We need the top half of a toy quadcopter's body, which clamps four arms and roofs a battery that slides in from the tail. Heights are from the floor, the nose is toward −y, and x = y = 0 is the body's middle. It closes on the bottom half at z = 20.75 as far forward as y = −31. From there the joint climbs to z = 26.8 at y = −41.7, and ahead of that the bottom half's own nose stands up to just under the roof. The arms are 10 mm wide and come in at 45°, with 3.86 mm eyes at (±18.0, ±20.0); their tops lie at z = 28.25 in front and 20.75 behind. Hollow posts of the bottom half stand in those eyes up to z = 23.65 and 16.15. Tapping screws 1.7 x 10 come up through them, with their tips at z = 29.75 and 22.25. The battery is 22.9 mm wide, its front part tops out at z = 33.0, a hump behind y = 27.7 rises to z = 35.4, and its nose stops at y = −3. Propellers sweep over the front corners at z = 45 and the rear ones at z = 38. A knock of 25 N on a rotor pries upward at one arm's root with about 130 N. Yearly need: 100,000.

The prying load at the arms decides the inside of this shell. Above each eye a post comes down, 3.84 mm across at its tip, with a pilot for a 1.7 mm screw that arrives from below and gets 5.9 mm of thread. Crossed ribs, 0.9 mm thick, end exactly at the arm's top, so tightening the screw clamps the root.

It is injection-moulded ABS, 1.0 mm in the walls and 1.2 mm in the roof's crown. The roof's side facets are about 1.05 mm thick, and 0.75 mm under the six dimples. The front arms lie above the seam, so their notches are cut here. Those edges and the battery's opening lean 3.2°, which lets the mould's halves shut on each other with no slide.

Two ribs hang to z = 33.2, 0.2 mm over the battery, and two rails stand about 0.3 mm off its sides to lead it in. The roots of these ribs have 0.3 mm radii. The front posts, the short ribs to the walls and the ribs along the rear arms' roots stay sharp, which is a weak point in a hard crash.

The part in build123d (millimetres):

```python
"""Upper shell."""

import functools
import math
from build123d import *

WALL = 1.0
DRAFT = 1.0
SHUT_OFF = 3.2  # lean of the edges of the notches and the battery's opening, along which the mould's halves shut on each other
INSIDE_R, ROOT_R, CREASE_R = 0.55, 0.3, 2.5  # radii between the shell's walls, at the roots of ribs, and under the roof's creases
PLAY = 0.1
ROTOR_X, ROTOR_Y = 64, 66
ROTORS = {"front left": (1, -1, 1, 53), "front right": (-1, -1, -1, 136), "rear right": (-1, 1, 1, 48), "rear left": (1, 1, -1, 147)}
BODY_PILOT_D = 1.35
ARM_W = 10
ARM_TOP = 5
ARM_UNDER = 2.5
ARM_L = 68.2
ARM_EDGE_R = 1.3
ROOT_X, POST_D, ROOT_SPLIT_Z = -65, 3.8, 0.6  # the shells' posts meet inside the arm's root
PEG_X = -71.5
ROOT_RIB_X, ROOT_RIB_L = PEG_X - 1.5, 9  # the upper shell's rib on the root, from its inner end into the post
SEAM_Z = 20.75
REAR_Z, FRONT_Z = SEAM_Z - ARM_TOP, SEAM_Z + ARM_UNDER  # of the pods: the rear arms lie under the seam, the front ones on it
SEAM_RAMP = [(-31, SEAM_Z), (-41.7, 26.8), (-42.2, 36)]  # (y, z)
SIDE_PLAN = [(20.2, -42.8), (21.3, -34), (21.3, -14.5), (17.9, -11.1)]
BACK_PLAN = [(0, -48.6), (15.6, -47.8), *SIDE_PLAN, (16.4, 22), (12.9, 27.5)]
HIP_PLAN = [(21.8, 12), (21.8, 31.6), (15.5, 31.9), (15.4, 42)]
DECK_PLAN = [(14, 3.1), *HIP_PLAN]
ROOF = [(-50, 14.3, 32.9, 32.6, 29.8), (-39, 14.0, 35.3, 34.7, 30.4), (-26, 13.6, 37.0, 36.3, 30.9), (-13, 13.1, 37.7, 37.0, 31.3),
        (0, 12.5, 37.7, 37.0, 31.5), (13, 11.8, 37.0, 36.4, 31.2), (26, 11.2, 35.6, 35.1, 30.5), (39, 10.8, 33.6, 33.2, 29.3)]
ROOF_SPAN, ROOF_T, EDGE_R = 23, 1.2, 0.7
DECK = [(0, 27.9, 23.9), (22, 27.9, 23.9), (44, 26.2, 22.8)]  # y, height at DECK_EDGE and at ROOF_SPAN
DECK_EDGE = 11
DIMPLE_Y, DIMPLE_PITCH, DIMPLE_X, DIMPLE_W, DIMPLE_DEPTH = 0.7, 6.8, 13.6, 4.2, 0.35
PACK_W = 22.9
PACK_FRONT = -3
PACK_TOP = 33
BAY_W = PACK_W + 0.5
BAY_TOP = PACK_TOP + 0.2
RAIL_T = 0.9
RAIL_Z = 30.5
RAIL_L = 27.5  # the rails and the ribs over the battery
BASE = (Align.CENTER, Align.CENTER, Align.MIN)


def slope(degrees):
    return math.tan(math.radians(degrees))


def pod(name):
    """Where the coordinates of a pod, the rotor's housing on an arm's end, lie in the aircraft: z is the rotor's axis, and the body lies toward -x."""
    sx, sy, *_ = ROTORS[name]
    return Location((sx * ROTOR_X, sy * ROTOR_Y, FRONT_Z if sy < 0 else REAR_Z), (0, 0, math.degrees(math.atan2(sy, sx))))


def on_pod(name, x, y, z):
    return tuple((pod(name) * Pos(x, y, z)).position)


def plan(half, inset=0.0):
    """A symmetric outline from its left half, each side moved in by inset; a point on the middle line becomes a shallow bow."""
    points = [Vector(p) for p in (*half, *[(-x, y) for x, y in reversed(half) if x])]
    inward = [Vector(0, 0, 1).cross(b - a).normalized() for a, b in zip(points, points[1:] + points[:1])]
    points = [p + (m + n) * (inset / (1 + m.dot(n))) for p, m, n in zip(points, inward[-1:] + inward, inward)]
    if half[0][0]:
        return Face(Wire.make_polygon(points))
    return Face(Wire([Edge.make_three_point_arc(points[-1], *points[:2]), *Wire.make_polygon(points[1:], close=False).edges()]))


def block(half, z0, z1, inset=0.0, r=1.5):
    """A plan drawn from z0 to z1 with draft and round corners."""
    with BuildPart() as form:
        loft([Pos(0, 0, z) * plan(half, inset + abs(z - z0) * slope(DRAFT)) for z in (z0, z1)], ruled=True)
        fillet([e for e in form.edges() if abs(e.tangent_at(0.5).Z) > 0.9], max(r - inset, INSIDE_R + 0.15))
    return form.part


def creases(solid):
    """The edges at which two faces meet in a corner."""
    normals = {}
    for face in solid.faces():
        for edge in face.edges():
            normals.setdefault(edge, []).append(face.normal_at(edge @ 0.5))
    return [edge for edge, pair in normals.items() if pair[0].get_angle(pair[-1]) > 20]


def side_view(points):
    """A polygon of (y, z) points on the aircraft's middle plane."""
    return Plane.YZ * Face(Wire.make_polygon(points))


def roof_section(row, drop, crease_r):
    y, strip, crown, edge, side = row
    at = lambda x, z: Vector(x, y, z - drop)
    skirt = [at(strip, edge), at(ROOF_SPAN, side), at(ROOF_SPAN, 15), at(-ROOF_SPAN, 15), at(-ROOF_SPAN, side), at(-strip, edge)]
    section = Face(Wire([Edge.make_three_point_arc(skirt[-1], at(0, crown), skirt[0]), *Wire.make_polygon(skirt, close=False).edges()]))
    if crease_r:
        section = section.fillet_2d(crease_r, [v for v in section.vertices() if abs(abs(v.X) - strip) < 0.01])
    return section


@functools.cache
def under_roof(drop=0.0, crease_r=0.0):
    """All that lies under the faceted top, lowered by drop. The nose facet meets the rest in a crease."""
    with BuildPart() as form:
        loft([roof_section(row, drop, crease_r) for row in ROOF[:2]])
        loft([roof_section(row, drop, crease_r) for row in ROOF[1:]])
    return form.part


def under_deck(drop=0.0):
    """All that lies under the low deck over the rear arms and beside the battery."""
    halves = [[(DECK_EDGE, y, top - drop), (ROOF_SPAN, y, side - drop), (ROOF_SPAN, y, 15)] for y, top, side in DECK]
    with BuildPart() as form:
        loft([Face(Wire.make_polygon(half + [(-x, y, z) for x, y, z in half[::-1]])) for half in halves])
    return form.part


def below_seam():
    """Side view of all that lies under the upper shell's rim, and ahead of it at the nose."""
    return side_view([(90, SEAM_Z), *SEAM_RAMP, (-90, SEAM_RAMP[-1][1]), (-90, -30), (90, -30)])


def top_rim(solid):
    """The edges where a block's walls meet its top."""
    walls = [e for f in solid.faces() if abs(f.normal_at().Z) < 0.1 for e in f.edges()]
    return [e for f in solid.faces() if f.normal_at().Z > 0.5 for e in f.edges() if e in walls and abs(e.center().X) > PACK_W / 2 + 0.2]


@functools.cache
def upper_form(inset=0.0):
    """The upper shell's outside, or the room that lies inset inside it and is open at the nose."""
    with BuildPart() as form:
        with BuildPart() as back:
            add(block(BACK_PLAN, SEAM_Z, SEAM_Z + 20, inset))
            if inset:
                extrude(below_seam(), 22.5, both=True)
            add(under_roof(inset * ROOF_T / WALL, CREASE_R if inset == WALL else 0), mode=Mode.INTERSECT)
            if not inset:
                fillet(top_rim(back.part), EDGE_R)
            elif inset == WALL:
                fillet([e for e in top_rim(back.part) if e.center().Y > SEAM_RAMP[1][0] and e.center().Z > ROOF[-1][-1] - ROOF_T], INSIDE_R)
        with BuildPart() as deck:
            add(block(DECK_PLAN, SEAM_Z, SEAM_Z + 10, inset))
            add(under_deck(inset), mode=Mode.INTERSECT)
            if inset in (0, WALL):
                fillet(top_rim(deck.part), INSIDE_R if inset else EDGE_R)
        if not inset:
            fillet([e for e in creases(form.part) if DECK[0][2] < e.center().Z < DECK[0][1] + PLAY and abs(e.tangent_at(0.5).Z) < 0.5 and e.center().Y > 0], WALL / 2)
    return form.part


def arm_notch(name):
    """Where an arm passes the body's wall; it widens toward the seam. The arm bears on its end and on the other shell's rim."""
    way = 1 if ROTORS[name][1] < 0 else -1
    rim, end, width = (-ARM_UNDER - 1, ARM_TOP, ARM_W) if way > 0 else (ARM_TOP + 1, -ARM_UNDER, ARM_W + 2 * PLAY)
    with BuildPart() as notch:
        for z in (end, rim):
            lean = abs(z - end) * slope(SHUT_OFF)
            with BuildSketch(Plane.XY.offset(z)):
                with Locations((-ARM_L - 0.4, 0)):
                    Rectangle(16 + lean, width + 2 * lean, align=(Align.MIN, Align.CENTER))
        loft()
        fillet([e for e in notch.edges().filter_by(Axis.X) if abs(e.center().Z - end) < 0.01], ARM_EDGE_R if way > 0 else 0.15)
    return pod(name) * notch.part


def battery_way():
    with BuildPart() as way:
        with BuildSketch(Plane.XY.offset(BAY_TOP)):
            with Locations((0, 35)):
                Rectangle(PACK_W + 2 * PLAY, 24)
        extrude(amount=-15, taper=-SHUT_OFF)
    return way.part


def shell_room():
    """Where the upper shell's ribs and posts may stand: up to the middle of its walls, and under the seam."""
    with BuildPart() as room:
        add(upper_form(WALL / 2))
        Box(42, 60, SEAM_Z, align=BASE)
    return room.part


def root_post(name):
    """The upper shell's post in an arm's eye."""
    with BuildPart() as post:
        with Locations(on_pod(name, ROOT_X, 0, ROOT_SPLIT_Z)):
            Cone(POST_D / 2 + 0.02, POST_D / 2 + 0.13, 12, align=BASE)
    return post.part


def roof_rib(place, length):
    """A round-ended rib of the upper shell, drawn from its free edge up past the roof."""
    with BuildPart() as rib:
        with BuildSketch(Plane(place)):
            SlotOverall(length, RAIL_T)
        extrude(amount=10, taper=-0.6)
    return rib.part


@functools.cache
def make_upper_shell():
    with BuildPart() as dimples:
        with BuildSketch(Plane.XY.offset(30)):
            with Locations((0, DIMPLE_Y + DIMPLE_PITCH)):
                with GridLocations(2 * DIMPLE_X + 8, DIMPLE_PITCH, 2, 3):
                    RectangleRounded(8, DIMPLE_W, 1.6)
        extrude(amount=10)
        add(under_roof(DIMPLE_DEPTH), mode=Mode.SUBTRACT)
    with BuildPart() as shell:
        add(upper_form())
        add(upper_form(WALL), mode=Mode.SUBTRACT)
        add(dimples.part, mode=Mode.SUBTRACT)
        add(battery_way(), mode=Mode.SUBTRACT)
        for name in ("front left", "front right"):
            add(arm_notch(name), mode=Mode.SUBTRACT)
        # Crossed ribs that press on the arms' roots, ribs that hold the battery down, rails that guide it to the plug, and the rear posts, all with round roots
        with BuildPart():
            add([roof_rib(Location(on_pod(name, ROOT_X, 0, ARM_TOP), 90), 10) for name in ROTORS])
            add([roof_rib(pod(name) * Pos(ROOT_RIB_X + ROOT_RIB_L / 2, 0, ARM_TOP), ROOT_RIB_L) for name in ("front left", "front right")])
            for side in (1, -1):
                add([roof_rib(Location((side * x, PACK_FRONT + RAIL_L / 2, z), 90), RAIL_L) for x, z in ((7, BAY_TOP), ((BAY_W + RAIL_T) / 2, RAIL_Z))])
            add([root_post(name) for name in ("rear left", "rear right")])
            add(shell_room(), mode=Mode.INTERSECT)
        fillet(shell.edges(Select.NEW).filter_by(lambda e: abs(e.tangent_at(0.5).Z) < 0.9), ROOT_R)
        # The front posts, and the ribs' runs from the wall to each post and on to the rear roots' inner ends
        with BuildPart():
            add([root_post(name) for name in ("front left", "front right")])
            for name, (_, end, *_) in ROTORS.items():
                start = ROOT_RIB_X if end > 0 else ROOT_X
                with BuildSketch(Plane(pod(name) * Pos(start, 0, ARM_TOP))):
                    Rectangle(ROOT_X + 6 - start, RAIL_T, align=(Align.MIN, Align.CENTER))
                extrude(amount=16, taper=-0.6)
            add(shell_room(), mode=Mode.INTERSECT)
        # The body screws' pilots are cored up to the wall
        for name, (_, end, *_) in ROTORS.items():
            with BuildPart(mode=Mode.SUBTRACT):
                with Locations(on_pod(name, ROOT_X, 0, ROOT_SPLIT_Z)):
                    Cone(BODY_PILOT_D / 2 + 0.03, BODY_PILOT_D / 2 - 0.08, 12, align=BASE)
                add(under_deck(WALL) if end > 0 else under_roof(ROOF_T), mode=Mode.INTERSECT)
    return shell.part


result = make_upper_shell()
```
